At the back of a palletizing robot, a cast lug holds a cross pin for a lifting sling. The sling shouldn't rub on the bare pin, so something has to turn between them.

- Pin: steel, 20 mm diameter, fixed in both cheeks of the lug.
- Gap between the cheeks: at least 40 mm where this part sits. The lug's floor is 71 mm from the pin's axis.
- Sling: flat webbing up to 30 mm wide. It must not be bent round less than 30 mm diameter or meet a sharp edge.
- Load: allow the robot's whole weight, 7 kN, in the sling.
- It turns by hand, a few times in its life, and may stand in a damp yard.
- 300 a year.

A plain thick-walled roller is enough, since it turns only a few times and slowly. I turn it from C45 bar and paint it against rust, all but the bore: a coat 0.1 mm thick there would take up its whole 0.2 mm of clearance on the pin. The bore is masked, and greased when the roller is fitted.

The outside is 44 mm, above the sling's 30 mm minimum. The bore is 20.2 mm, which slips over the pin and still turns freely. Between them the wall is 11.9 mm. Bearing pressure on the pin is 7,000 / (20 × 38) = 9 MPa, so no bush is needed.

It is 38 mm long, which leaves 2 mm of play in the narrowest gap. The outer edges have 2 mm chamfers so that they can't cut the webbing, and the 34 mm between them carries the 30 mm sling flat. The bore's edges are broken 0.5 mm, to start easily on the pin.

The part in build123d (millimetres):

```python
"""Lifting roller."""

import math
from build123d import *

LUG_GAP = 38
ROLLER_D = 44


def machine(*features):
    if features:
        add([solid for feature in features for solid in feature.solids()], mode=Mode.SUBTRACT)


def outline(points, plane=Plane.XY):
    """A polygon whose corners (x, y, radius) are rounded."""
    points = points if sum(a[0] * b[1] - a[1] * b[0] for a, b in zip(points, [*points[1:], points[0]])) > 0 else points[::-1]
    corners, edges, ends = [Vector(p[0], p[1]) for p in points], [], []
    for k, p in enumerate(points):
        here, r = corners[k], p[2] if len(p) > 2 else 0
        a, b = (corners[k - 1] - here).normalized(), (corners[(k + 1) % len(points)] - here).normalized()
        half = math.acos(max(-1, min(1, a.dot(b)))) / 2
        ends.append((here + a * (r / math.tan(half)), here + b * (r / math.tan(half))))
        edges.append(Edge.make_three_point_arc(ends[-1][0], here + (a + b).normalized() * (r / math.sin(half) - r), ends[-1][1]) if r else None)
    sides = [Edge.make_line(ends[k - 1][1], ends[k][0]) if (ends[k - 1][1] - ends[k][0]).length > 1e-6 else None for k in range(len(points))]
    return Face(Wire([e for pair in zip(sides, edges) for e in pair if e is not None])).moved(plane.location)


def chamfered(points):
    """A half section whose corners (r, z, chamfer) are broken."""
    out = []
    for k, p in enumerate(points):
        here = Vector(p[0], p[1])
        near = [Vector(*points[j % len(points)][:2]) for j in (k - 1, k + 1)]
        out += [tuple(here + (q - here).normalized() * p[2])[:2] for q in near] if len(p) > 2 else [p]
    return out


def turned(points, *features):
    with BuildPart() as p:
        revolve(outline(points, Plane.XZ), Axis.Z)
        machine(*features)
    return p.part


ROLLER = chamfered([(10.1, 0, 0.5), (ROLLER_D / 2, 0, 2), (ROLLER_D / 2, LUG_GAP, 2), (10.1, LUG_GAP, 0.5)])

result = turned(ROLLER)
```
